Please design the beam that forms one side of a press bed; a pair, front and rear, carries the work across the gap between them. Datum: the work surface and the middle of the beam's length.

It hangs on two 14 mm pins, 154 mm either side of the middle and 14 mm below the surface. They pass on through the posts, whose outer faces lie 1 mm from the beam's inner face and reach 174 mm from the middle. At the rear each pin has a 17 mm grip, 55 mm long, that shoulders against the beam and must stay within reach of the fingers. Cross ties, 5 mm thick, join the pair permanently at 105 mm either side.

Each beam takes up to 33 kN at mid-length, near its inner edge. Bolt heads pass 68 mm below the surface. Hands slide it up and down in a damp shop. We build 8,000 a year.

The load is bending over 308 mm, with a flat top wanted for the work and a flat inner face for posts and pins. A stock channel with its web upright does all three. I turn its web inward, so the load comes down beside the web and twists the beam less.

A 55 x 35 x 5 mm section has a modulus of about 9,360 mm³. At 33.1 kN the stress is 16.55 kN x 154 mm / 9,360 = 272 MPa, which rules out S235 and suits S355.

The flanges reach 30 mm past the web, which leaves 25 mm of each pin's grip to hold. Left uncut, the top flange would have 0.5 mm over the grip with the pin centred in its hole, and none once the beam rests on the pin. That is too little: a stock channel has a radius of up to about 7 mm in that corner, which is not drawn, so the grip would jam on it and could not shoulder against the web. Each pin hole is therefore counterbored to 20 mm from the flange side, just down to the web. That cuts the radius away and gives the grip 1 mm under the flange with the beam at rest, while the pins stay 14 mm below the surface. The flange keeps 4 mm of its thickness there, over the pins, where there is hardly any bending. The pin holes are 15 mm for an easy fit. At 368 mm long, 22.5 mm of metal remains beyond each hole.

It is sawn, drilled and counterbored in a jig, and welded to the ties. The cut ends are broken by 0.25 mm for the hands, and the bed is powder coated.

The part in build123d (millimetres):

```python
"""Bed channel, drawn lying on its web: y runs up to the work surface at y = 27.5, and z runs outward from the inner face."""

from build123d import *

edge_break = 0.25  # brushed off the edges of the cut ends, as the beam is too long to tumble
post_x = 154
bed_len = 368
bed_h = 55
bed_flange = 35
bed_t = 5
bed_pin_drop = 14
pin_hole = 15
grip_bore = 20  # cuts away the stock channel's root radius, which is not drawn, so that the pin's 17 grip meets the web


def cross_holes(plane, d, *places):
    """Through holes square to a plane of the piece in hand."""
    return [(plane.location * Pos(*place)) * Solid.make_cylinder(d / 2, 200, Plane.XY.offset(-100)) for place in places]


with BuildPart() as channel:
    with BuildSketch(Plane.YZ):
        Rectangle(bed_h, bed_flange, align=(Align.CENTER, Align.MIN))
        with Locations((0, bed_t)):
            Rectangle(bed_h - 2 * bed_t, bed_flange, align=(Align.CENTER, Align.MIN), mode=Mode.SUBTRACT)
    extrude(amount=bed_len / 2, both=True)
    chamfer(channel.edges().filter_by(Axis.X, reverse=True), edge_break)
    add(cross_holes(Plane.XY, pin_hole, *[(x, bed_h / 2 - bed_pin_drop) for x in (-post_x, post_x)]), mode=Mode.SUBTRACT)
    # Counterbores from the flange side, down to the web
    add([Pos(x, bed_h / 2 - bed_pin_drop, bed_t) * Solid.make_cylinder(grip_bore / 2, bed_flange) for x in (-post_x, post_x)], mode=Mode.SUBTRACT)

result = channel.part
```
